The cover closes the gear room of a robot's wheel drive, holds the inner bearing of its axle and is the foot by which the whole drive stands on a beam. Behind a 0.5 mm gasket of 42 × 38 mm, whose free face is the datum, the housing has four M3 threads at 15 mm each way from the axle and a 33 mm bore; the bearing (28 mm outside, 8 mm wide) reaches from 3.5 mm on the housing's side of the datum to 4.5 mm on the other and is backed by a 0.2 mm shim with up to 0.1 mm of play, and the face of the beam, 30 mm high, lies 14.5 mm out, with a 12 mm bore and four 4.5 mm holes at 8 mm each way. In a turn the wheel loads this foot with 18 N m, and wheel and gear load the bearing with up to 600 N, in grease inside and rain outside, 200 times a year.

The bearing must line up with its partner in the housing, so a pilot of 32.94 mm enters the 33 mm bore by 3.5 mm. Pilot and bearing seat are milled in one set-up. The seat is 27.98 mm, a light press, and 8.8 mm deep overall, which leaves room for bearing, shim and play. Behind it a 22.5 mm recess keeps the inner ring free.

The flange is 4 mm thick and follows the gasket's outline. A round boss of 36 mm stands on it as the foot, just small enough to clear the M3 screw heads in the corners. An 11.92 mm spigot, 2 mm long, centres the drive on the beam.

Four M4 threads take the 18 N m. The far pair lies 23 mm from the beam's edge, so each of its screws sees about 360 N. The threads break through into the bearing's room, so the screws need thread lock to keep grease in. 6061-T6 is stiff enough here and light, and anodising protects it from the rain.

The model, in build123d:

```python
"""Gear cover. z points from the gasket's face toward the beam; its round boss is the drive's foot on that beam."""

from build123d import *

DRIVE_X = 177  # where the motor's axis crosses the axle
BEAM_X = 135
BEAM_T = 8
BOX = 19
BOX_FRONT = 21
BOX_R = 4
GEAR_ROOM_D = 33
BEARING_D = 28
BEARING_W = 8
SHOULDER_D = 22.5
GASKET_T, COVER_T, COVER_PILOT, COVER_BOSS_D, COVER_SPIGOT_D, SPIGOT_L, SPIGOT_PLAY = 0.5, 4, 4, 36, 12, 2, 0.08
BEARING_SEAT = BEARING_D - 0.02  # N7
COVER_PILOT_D = GEAR_ROOM_D - 0.06
LEAD_IN = 0.4
COVER_FACE = -BOX - GASKET_T
COVER_END = BEAM_X + BEAM_T - DRIVE_X
COVER_HOLES = 15
MOUNT_HOLES = 8
CROWN_BACK = -16
GEAR_PLAY = 0.1
INNER_SEAT, SHIM_T = CROWN_BACK - BEARING_W, 0.2  # the shim is picked to leave GEAR_PLAY at most
CLEARANCE = {2: 2.4, 2.5: 2.9, 3: 3.4, 4: 4.5, 5: 5.5, 6: 6.6}
RIGHT = (1, 0, 0)
AHEAD = (0, 1, 0)
UP = (0, 0, 1)
ON_BASE = (Align.CENTER, Align.CENTER, Align.MIN)
CUT = Mode.SUBTRACT
SIDES = (1, -1)


def aim(point, way, across=None):
    """A place at point whose z points along way."""
    return Location(Plane(point, across or (AHEAD if abs(way[0]) > 0.5 else RIGHT), way))


def corners_of(width, length, centre=(0, 0)):
    return [(centre[0] + u * width / 2, centre[1] + v * length / 2) for u in SIDES for v in SIDES]


def level(points, z):
    return [(x, y, z) for x, y in points]


def outline(corners, plane=Plane.XY):
    """A sketch through corners (u, v) or (u, v, radius)."""
    with BuildSketch() as sketch:
        Polygon(*[corner[:2] for corner in corners], align=None)
        for u, v, *radius in corners:
            if radius:
                fillet(sketch.vertices().sort_by_distance((u, v, 0))[0], radius[0])
    return plane * sketch.sketch


def rod(points, way, d, length, mode=Mode.ADD):
    with Locations(*[aim(point, way) for point in points]):
        Cylinder(d / 2, length, align=ON_BASE, mode=mode)


def drill(points, way, d, depth):
    rod(points, way, d, depth, CUT)


def spun(profile, mode=Mode.ADD, arc=360):
    """A profile (r, z) revolved about z."""
    revolve(outline(profile, Plane.XZ), Axis.Z, arc, mode=mode)


COVER_SCREWS = corners_of(2 * COVER_HOLES, 2 * COVER_HOLES)
MOUNT_SCREWS = corners_of(2 * MOUNT_HOLES, 2 * MOUNT_HOLES)


def cover_sketch():
    with BuildSketch() as cover:
        RectangleRounded(2 * BOX_FRONT, 2 * BOX, BOX_R)
    return cover.sketch


COVER_L = COVER_FACE - COVER_END
COVER_SEAT = COVER_FACE - INNER_SEAT + SHIM_T + GEAR_PLAY

pilot, spigot, seat, top = COVER_PILOT_D / 2, (COVER_SPIGOT_D - SPIGOT_PLAY) / 2, BEARING_SEAT / 2, COVER_L + SPIGOT_L
with BuildPart() as cover:
    extrude(cover_sketch(), COVER_T, UP)
    spun([(0, -COVER_PILOT), (pilot - LEAD_IN, -COVER_PILOT), (pilot, LEAD_IN - COVER_PILOT), (pilot, COVER_T / 2), (COVER_BOSS_D / 2, COVER_T / 2), (COVER_BOSS_D / 2, COVER_L),
          (spigot, COVER_L), (spigot, top - LEAD_IN), (spigot - LEAD_IN, top), (0, top)])
    spun([(0, -COVER_PILOT), (seat + LEAD_IN, -COVER_PILOT), (seat, LEAD_IN - COVER_PILOT), (seat, COVER_SEAT), (SHOULDER_D / 2, COVER_SEAT), (SHOULDER_D / 2, COVER_SEAT + 1), (0, COVER_SEAT + 1)], CUT)
    drill(level(COVER_SCREWS, 0), UP, CLEARANCE[3], COVER_T)
    drill(level(MOUNT_SCREWS, COVER_SEAT), UP, 4, COVER_L)

result = cover.part
```
